Design the shaft that keeps a thruster's rotor on centre and takes its thrust; the drive torque goes past it. Zero is the thrust face of the aft bush.

- Two water-lubricated bushes, 4.00 mm bore and 8 mm long, with outer faces at 0 and 41.7 mm forward.
- Aft of zero: a 0.8 mm thrust washer of 3.2 mm bore, then the rotor disc, 4 mm thick with a 3.00 mm bore, pressed on. The propeller's 3.12 mm pilot is open to 8.1 mm, aft of a 6.8 mm recess that runs from the disc to 5.9 mm.
- Forward: a thrust collar, 3.00 mm bore and 6.5 mm long, held by a screw whose 2 mm dog point lies 3.5 mm from the collar's thrust face. The collar comes off for service.
- End play: 0.1 to 0.3 mm, without shims.
- Load: 40 N both ways, up to 7,200 rpm. The disc must stay on if its press fit slips.
- Silt and sea water. 5,000 a year.

The end play is built into one length. The journal is 41.9 mm between shoulders and the bushes span 41.7 mm, which leaves 0.2 mm with no setting.

Stainless 316 needs no paint or plating in sea water, so it can be ground to size: 3.94 mm in the journal, for 0.06 mm of running clearance. The aft end is 3.02 mm for the press fit. The forward end is 2.97 mm, so the collar slides off.

A groove for a 2.3 mm E-clip begins 0.2 mm beyond the disc, room for the scatter in washer and disc. If the press fit slips, the clip takes the load, and 40 N on the 2.3 mm core is 9.6 MPa.

A notch 0.49 mm deep and 2.4 mm long takes the dog point, so a loose collar can shift only 0.2 mm away from its shoulder. The steps fall away from the middle, so it turns from bar in a collet. The aft end reaches 7.6 mm, into the propeller's pilot.

CAD program (CadQuery, mm):

```python
"""Shaft, along z, which points aft. The thrust face of the aft bush, the brief's zero, is at z = 23.2 (WASHER_Z)."""

import cadquery as cq

LEAD_IN = 0.4
WEB_TOP = -17.5
STACK_TOP = 19.5
COIL_END = 1.8
RESIN_COVER = 0.7
RESIN_TOP = STACK_TOP + COIL_END + RESIN_COVER
TUBE_TOP = RESIN_TOP + 0.2
BUSH_BORE = 4
BUSH_FLANGE = 1
BUSH_PLAY = 0.06
END_PLAY = 0.2
COLLAR_LONG = 6.5
COLLAR_TOP = WEB_TOP - BUSH_FLANGE - END_PLAY
DOG_D = 2
SET_SCREW_Z = COLLAR_TOP - 3.5
WASHER_Z = TUBE_TOP + BUSH_FLANGE
DISC_TOP = 28
SHAFT_D, SHAFT_LOW, SHAFT_TOP = BUSH_BORE - BUSH_PLAY, COLLAR_TOP - COLLAR_LONG - LEAD_IN, 30.8
SEAT_D, SEAT_TIGHT, COLLAR_PLAY = 3, 0.02, 0.03
CLIP_BORE = 2.3
GROOVE_WIDE = 0.65
CLIP_PLAY = 0.2  # under the clip: room for the anodising, the epoxy bed and the scatter of washer, disc and groove
CLIP_Z = DISC_TOP + CLIP_PLAY
FLAT_X, FLAT_LONG = 1, DOG_D + 0.4  # the notch that takes the dog point

r, seat_r, end_r = SHAFT_D / 2, (SEAT_D + SEAT_TIGHT) / 2, (SEAT_D - COLLAR_PLAY) / 2

# The journal's two shoulders, for the washer and the collar, set the end play
shaft = (
    cq.Workplane("XZ")
    .polyline([
        (0, SHAFT_LOW), (end_r - LEAD_IN, SHAFT_LOW), (end_r, SHAFT_LOW + LEAD_IN), (end_r, COLLAR_TOP), (r, COLLAR_TOP), (r, WASHER_Z),
        (seat_r, WASHER_Z), (seat_r, SHAFT_TOP - LEAD_IN), (seat_r - LEAD_IN, SHAFT_TOP), (0, SHAFT_TOP)])
    .close()
    .revolve(360, (0, 0, 0), (0, 1, 0))
)

# Groove for the clip, which backs up the press fit against the thrust astern
groove = (
    cq.Workplane("XY", origin=(0, 0, CLIP_Z))
    .circle(SHAFT_D / 2)
    .circle(CLIP_BORE / 2)
    .extrude(GROOVE_WIDE)
)

# Notch for the set screw's dog point: the collar can slip 0.2 at most
notch = (
    cq.Workplane("XY", origin=(FLAT_X, 0, SET_SCREW_Z))
    .box(SHAFT_D, SHAFT_D, FLAT_LONG, centered=(False, True, True))
)

result = shaft.cut(groove).cut(notch)
```
